- Front half of the shell round a drone's tilting camera; 300 a year.
- Datum: the ball's centre, on the tilt axis x; the camera looks along -y and the rear half joins at y = 0.
- Lens barrel: 21 mm across, ending at y = -26. Window: glass, 22 x 1 mm, in front of it.
- The camera's U-shaped carrier spans x ±25.5 and y ±9. Its cheeks are 4 mm thick at -x and 3 mm at +x, from z = -14.5 to 9.
- 2.2 mm tapping screws come from the rear at (x ±13, z ±21) and end at y = -7.5.
- Fixed cups stand 0.6 mm outside x = ±25.5; a yoke passes 44.5 mm behind the axis.
- It carries only itself and the window, at 10 g, but gets knocks and rain.

A light, closed skin with posts and keys inside is a natural sintered PA12 part, painted black outside.

It is half of a 68 mm sphere with 1.1 mm walls, cut flat at x = ±25.5 to turn between the cups. Four 6.4 mm posts have 1.7 mm pilot holes, 8.5 mm deep, for the tapping screws, so no screw shows in front.

The window is bonded from inside, at y = -28 to -27, which leaves 1 mm to the lens barrel. It rests against a lip with a 19.5 mm opening, which covers the edge of the glass; a push from the front is left to the bond. The glass lies 2.8 mm behind the flat bezel round it, which touches first if the ball is set down on its face.

Notches fit round the carrier's cheeks with 0.2 mm for sealant. Two 1.5 mm keys reach 3 mm between the cheeks and place the shell sideways.

CAD program (CadQuery, mm):

```python
"""Ball front."""

import math
import cadquery as cq

BALL_R = 34
BALL_FLAT = 25.5
BALL_WALL = 1.1
WINDOW_D, WINDOW_Y, LENS_D, BEZEL_D = 22, -28, 19.5, 30
BALL_HOLES = [(x, z) for z in (-21, 21) for x in (-13, 13)]
BED = 0.2
CARRIER_WIDTH, CARRIER_FLOOR, MOTOR_CHEEK, IDLER_CHEEK, CAMERA = 18, 2.5, 3, 4, 24


def block(xs, ys, zs):
    """A box between pairs of coordinates; a single number is a width about zero."""
    (x0, x1), (y0, y1), (z0, z1) = (sorted(s) if isinstance(s, tuple) else (-s / 2, s / 2) for s in (xs, ys, zs))
    return cq.Workplane("XY").box(x1 - x0, y1 - y0, z1 - z0, centered=False).translate((x0, y0, z0))


def ball_form(inset):
    return (
        cq.Workplane("YZ")
        .sphere(BALL_R - inset)
        .intersect(block(2 * (BALL_FLAT - inset), 3 * BALL_R, 3 * BALL_R))
    )


def ball_shell():
    posts = cq.Workplane("XZ", origin=(0, BALL_R, 0)).pushPoints(BALL_HOLES).circle(6.4 / 2).extrude(2 * BALL_R)
    bezel = cq.Workplane("XZ", origin=(0, WINDOW_Y + 1, 0)).circle(BEZEL_D / 2 + 1).extrude(BALL_R + WINDOW_Y + 1)
    shell = ball_form(0).cut(ball_form(BALL_WALL).cut(posts).cut(bezel))
    for side in (-1, 1):  # the halves close round the carrier's cheeks, bedded in sealant
        shell = shell.cut(
            block((side * 20, side * BALL_R), CARRIER_WIDTH + 2 * BED, (-CAMERA / 2 - CARRIER_FLOOR - BED, CARRIER_WIDTH / 2 + BED))
        )
    return shell


rim = -math.sqrt(BALL_R**2 - BEZEL_D**2 / 4)
window = (
    cq.Workplane("XY")
    .polyline([(0, -BALL_R - 1), (BEZEL_D / 2 + 1, -BALL_R - 1), (BEZEL_D / 2 + 1, rim - 0.3), (BEZEL_D / 2 - 2, rim - 0.3),
               (LENS_D / 2, WINDOW_Y - 1), (LENS_D / 2, WINDOW_Y), (WINDOW_D / 2 + 0.2, WINDOW_Y),
               (WINDOW_D / 2 + 0.2, WINDOW_Y + 2), (0, WINDOW_Y + 2)])
    .close()
    .revolve(360, (0, 0, 0), (0, 1, 0))
)
front = ball_shell().intersect(block(3 * BALL_R, (-2 * BALL_R, 0), 3 * BALL_R)).cut(window)
for x in (IDLER_CHEEK - BALL_FLAT + BED, BALL_FLAT - MOTOR_CHEEK - BED - 1.5):  # keys that place it between the cheeks
    front = front.union(block((x, x + 1.5), (-12, -6), 5))
    front = front.union(block((x + 0.75, math.copysign(BALL_FLAT - 0.5, x)), (-12, -CARRIER_WIDTH / 2 - BED), 5))
front = front.cut(cq.Workplane("XZ").pushPoints(BALL_HOLES).circle(1.7 / 2).extrude(8.5))

result = front
```
